Where a guide robot's mast enters its domed body, drinks will be spilled. We need the left half of a catch basin there. The mast is already standing when it goes in; the body's 3 mm shell comes down over both later.

Coordinates are x rearward from the axle, y from the centre plane, z from the floor. The mast's left face is at y = 30, with M5 threads at x 20, z 548 and x 90, z 535. The skin is highest, 621, near x = -57 and falls to 530 at x 180, y 106. The opening round the mast runs from x = -32 to 149 and about 100 to the side. Lids 3 mm thick close on it from front and rear.

Each lid has an 8 × 3 magnet to hold: at x -52, y 80, z 603 and at x 166, y 70, z 545. Fingers must get under the lids' edges. An 8 mm bore hose leads the water away. A lean on a lid puts 50 N on one magnet. Ten a year.

Because the mast is in place, the basin is split on the centre plane and each half comes in from its side. Sintered PA12 suits ten curved pieces a year.

The floor lies 22 mm under the skin and runs parallel to it. That leaves 19 mm under a lid for a finger, and it makes the water run away from the mast's side and rear, and from the split on the crest, to the low rear corner. A spout there takes the hose. The 3 mm rim reaches under the lids, and at the side under the shell, and stops 0.5 mm short of them.

Bosses 13 mm across carry the magnets. Each stands about 70 mm from the screwed web: 50 × 70 = 3.5 N m, or 26 MPa in a strip of the 4.5 mm floor 40 mm wide. A 4 mm web under the floor takes the two screws, and three 4 mm gussets stiffen it beside the mast. The halves meet with a 0.4 mm gap, so a few drops may pass. More would pass at the mast: the floor stops 1.5 mm short of its front and rear edges, and in front it even falls slightly toward the mast, so a drink that runs down the mast would get into the body. A bead of neutral silicone therefore fills these two slots, each 60 mm long, level with the floor. It goes in once both halves are screwed on, before the shell comes down. Whoever takes off a half or the mast's rear strip later cuts the bead and lays a new one.

CAD program (CadQuery, mm):

```python
"""Left collar. It lies at negative y; the brief gives y as a distance from the centre plane."""

import math
import cadquery as cq

SIDES = (-1, 1)
FRONT, REAR = -1, 1
CLEAR = {3: 3.4, 4: 4.5, 5: 5.5, 6: 6.6, 8: 9}  # clearance holes, ISO 273 medium
TYRE_R = 240
AXLE_Z = TYRE_R
NOSE, TAIL, BODY_HALF_H, BODY_HALF_W, BODY_TAPER = -416, 396, 378, 329, 0.24
WALL = 3
GLUE = 0.1
MAGNET_D, MAGNET_T = 8, 3  # a fingertip under a lid's upper edge peels it off
LAND, LAND_T = WALL + MAGNET_T + 0.2, 4.5  # what carries the lids lies this far under the skin
COLLAR_MAGNETS = {FRONT: (-52, 80), REAR: (166, 70)}
WELL, WELL_X, WELL_HALF_W, WELL_T = 22, (-64, 190), (122, 116), 3  # the tub round the mast's foot lies this far under the skin, which leaves room for a finger under each lid
DRAIN_AT, DRAIN_HOSE, SPOUT_Z = (180, 106), (8, 11), 470  # at the tub's lowest corners
MAST_INSIDE = 50
CHEEK_T = 5
MAST_HALF = MAST_INSIDE / 2 + CHEEK_T
MAST_ARC = {FRONT: (-1010, 1160, 1120), REAR: (-1070, 905, 1252)}  # centre x, centre z and radius of each edge
COLLAR_BOLTS = [(20, 548), (90, 535)]
GUSSETS, GUSSET_H, GUSSET_W = (75, 98, 121), 34, 32


def polar(r, degrees, about=(0, 0)):
    return about[0] + r * math.cos(math.radians(degrees)), about[1] + r * math.sin(math.radians(degrees))


def under_skin(x, y, z):
    """How far a point lies inside the body's skin, and the skin's normal there."""
    a = (TAIL - NOSE) / 2
    u, v, w = (x - (TAIL + NOSE) / 2) / a, y / BODY_HALF_W, (z - AXLE_Z) / BODY_HALF_H
    normal = ((BODY_TAPER + 2 * u - 3 * BODY_TAPER * u * u) / a, 2 * v / BODY_HALF_W, 2 * w / BODY_HALF_H)
    return ((1 - u * u) * (1 - BODY_TAPER * u) - v * v - w * w) / math.hypot(*normal), normal


def skin_point(start, way, inset):
    """Where a line from inside the body meets the surface that lies inset under the skin."""
    near, far = 0, 470
    for _ in range(36):
        step = (near + far) / 2
        point = tuple(s + step * w for s, w in zip(start, way))
        near, far = (step, far) if under_skin(*point)[0] > inset else (near, step)
    return point


def egg(inset=0):
    """The body between the wheels, lofted through seventeen side sections."""
    sections = []
    for k in range(-8, 9):
        middle = (-40, BODY_HALF_W * math.sin(math.radians(7.5 * k)), AXLE_Z)
        points = [
            cq.Vector(*skin_point(middle, (math.sin(a * math.pi / 12), 0, -math.cos(a * math.pi / 12)), inset))
            for a in range(24)
        ]
        edge = cq.Edge.makeSpline(points, periodic=True, parameters=list(range(25)))
        sections.append(cq.Wire.assembleEdges([edge]))
    return cq.Solid.makeLoft(sections)


def magnet_seat(x, y):
    """The plane in which a lid's magnet meets the one under it; z points out of the body."""
    point = skin_point((x, y, AXLE_Z), (0, 0, 1), WALL + GLUE + MAGNET_T)
    return cq.Plane(origin=point, normal=under_skin(*point)[1])


def mast_point(end, z, inset=0):
    """x and z of the place that lies inset inside the mast's front or rear edge at height z."""
    x0, z0, r = MAST_ARC[end]
    return polar(r - end * inset, math.degrees(math.asin((z - z0) / r)), (x0, z0))


side = -1

(x0, x1), (y0, y1), (bore, _) = WELL_X, WELL_HALF_W, DRAIN_HOSE
seats = [magnet_seat(x, side * y) for x, y in COLLAR_MAGNETS.values()]
drain = (DRAIN_AT[0], side * DRAIN_AT[1])

hollow = (
    cq.Workplane("XY", origin=(0, 0, SPOUT_Z))
    .polyline([
        (x0 + WELL_T, -side),
        (x1 - WELL_T, -side),
        (x1 - WELL_T, side * (y1 - WELL_T)),
        (x0 + WELL_T, side * (y0 - WELL_T)),
    ])
    .close()
    .extrude(170)
    .cut(egg(WELL))
)

part = (
    cq.Workplane("XY", origin=(0, 0, SPOUT_Z))
    .polyline([(x0, side * 0.2), (x1, side * 0.2), (x1, side * y1), (x0, side * y0)])
    .close()
    .extrude(170)
    .cut(egg(WELL + LAND_T))
)

# web on the cheek
web = (
    cq.Workplane("XZ", origin=(0, side * MAST_HALF, 0))
    .polyline([(0, 538), (110, 521), (110, 640), (0, 640)])
    .close()
    .extrude(-side * 4)
)

# spout
spout = cq.Workplane("XY", origin=(*drain, SPOUT_Z)).circle(bore / 2 + 0.3).extrude(50)
spout_bore = cq.Workplane("XY", origin=(*drain, SPOUT_Z)).circle(bore / 2 - 1).extrude(50)

part = part.union(web).union(spout).intersect(egg(WALL + 0.5)).cut(hollow).cut(spout_bore)

for seat in seats:
    part = part.union(
        cq.Workplane(seat).workplane(offset=-GLUE).circle(MAGNET_D / 2 + 2.5).extrude(-(WELL + 2 - LAND))
    )

for x in GUSSETS:
    foot = skin_point((x, MAST_HALF + GUSSET_W, AXLE_Z), (0, 0, 1), LAND + 2)[2]
    inner, outer = [
        skin_point((x, y, AXLE_Z), (0, 0, 1), WELL + 2)[2] for y in (MAST_HALF, MAST_HALF + GUSSET_W)
    ]
    outline = [(0, inner), (GUSSET_W, outer), (GUSSET_W, foot), (2, foot + GUSSET_H), (0, foot + GUSSET_H)]
    part = part.union(
        cq.Workplane("YZ", origin=(x, 0, 0))
        .polyline([(side * (MAST_HALF + y), z) for y, z in outline])
        .close()
        .extrude(2, both=True)
    )

# the mast's way; silicone fills the 1.5 mm left in front of the mast and behind it
mast_way = (
    cq.Workplane("XZ")
    .polyline([mast_point(end, z, -1.5) for end in SIDES for z in (520, 560, 600, 640)[::end]])
    .close()
    .extrude(MAST_HALF, both=True)
)
part = part.cut(mast_way)

for seat in seats:
    part = part.cut(cq.Workplane(seat).circle(MAGNET_D / 2 + GLUE).extrude(MAGNET_T, both=True))

bolts = (
    cq.Workplane("XZ", origin=(0, side * MAST_HALF, 0))
    .pushPoints(COLLAR_BOLTS)
    .circle(CLEAR[5] / 2)
    .extrude(5, both=True)
)
result = part.cut(bolts)
```
